- Carries one end of a drone's tailplane from the rear of a tail boom; 12 a year.
- Datum: the boom's axis, where it meets the tube's end. Distances are aft and up.
- The boom is 6061 tube with a 136 mm bore. Its end is cut at 34°, so the top reaches 46 mm aft and the bottom stops 46 mm forward.
- A fin spar is welded over this end and will be slotted to suit the part.
- Two 22 mm sleeves cross the part, 15 mm below the axis, at 45 and 220 mm aft. Bolts through them hold the tailplane, whose end is 85 mm to one side of the part's middle plane.
- The sleeves together bring 1.35 kN up or down.
- It is closed inside the fin for life and can't be inspected.

The load is vertical and acts behind the tube, so a plate standing on edge along the boom's middle is the stiffest simple answer. It is laser-cut from 6.35 mm 6061-T6 and anodised. The anodising is left unsealed, because glue holds poorly on a sealed coat.

The plate is 135.6 mm high, which fits the 136 mm bore with a glue line above and below. It reaches 120 mm into the boom from the datum. With the sloping cut and the rounded corners, that gives about 150 mm of bond at the top and 60 mm at the bottom. Aft, it runs to 255 mm, 35 mm past the rear sleeve's centre.

The sleeves are glued into 22.1 mm holes. Two more holes, 70 and 84 mm across, lighten the plate. At the 70 mm hole, 1.35 kN × 182 mm gives about 15 MPa in bending, which is little. The twist matters more. The tailplane's end is 85 mm to one side, so the load can also twist the plate by up to 1.35 kN × 85 mm = 115 N·m. If the plate takes all of it, half comes from the rear sleeve and gives about 100 MPa of shear in the two strips beside the 84 mm hole. 6061-T6 yields at about 140 MPa in shear, which leaves 1.4 in reserve there. At the front sleeve the full 115 N·m gives about 80 MPa. Beside the 70 mm hole it would give about 150 MPa, which is too much. So the plate must also be glued into the fin spar's slot, over the full height of the bore. The slot lies just behind that hole, and there the spar takes the twist into the tube. Held like that, the plate is strong enough. The glue needs a load test, twist included, before the fin is closed, since nobody can inspect it later. The corners have a 15 mm radius.

The model, in CadQuery:

```python
"""Keel plate. Bonded in the boom's end, it carries the tailplane's two sleeves.

x runs up and y forward, from the aircraft's origin. The brief's datum is at x = 1210, y = -2720; z = 0 is the middle of the plate's thickness.
"""

import cadquery as cq

BOND = 0.15  # glue line
PLATE = 6.35
TAIL_Z = 1195
BOOM_Z = 1210
BOOM_D = 140
BOOM_WALL = 2
TAIL_LOOM_Y = -2850
TAIL_BOLT_Y = (-2765, -2940)
SLEEVE_D = 22
KEEL_Y = (-2600, -2975)

BOOM_BORE = BOOM_D - 2 * BOOM_WALL

half = BOOM_BORE / 2 - BOND - 0.05
holes = [*((TAIL_Z, y, SLEEVE_D + 0.1) for y in TAIL_BOLT_Y), (BOOM_Z, -2670, 70), (BOOM_Z, TAIL_LOOM_Y, 84)]

result = (
    cq.Workplane("XY")
    .box(2 * half, KEEL_Y[0] - KEEL_Y[1], PLATE)
    .edges("|Z")
    .fillet(15)
    .translate((BOOM_Z, sum(KEEL_Y) / 2, 0))
)
for x, y, d in holes:
    result = result.cut(cq.Workplane("XY").moveTo(x, y).circle(d / 2).extrude(PLATE, both=True))
```
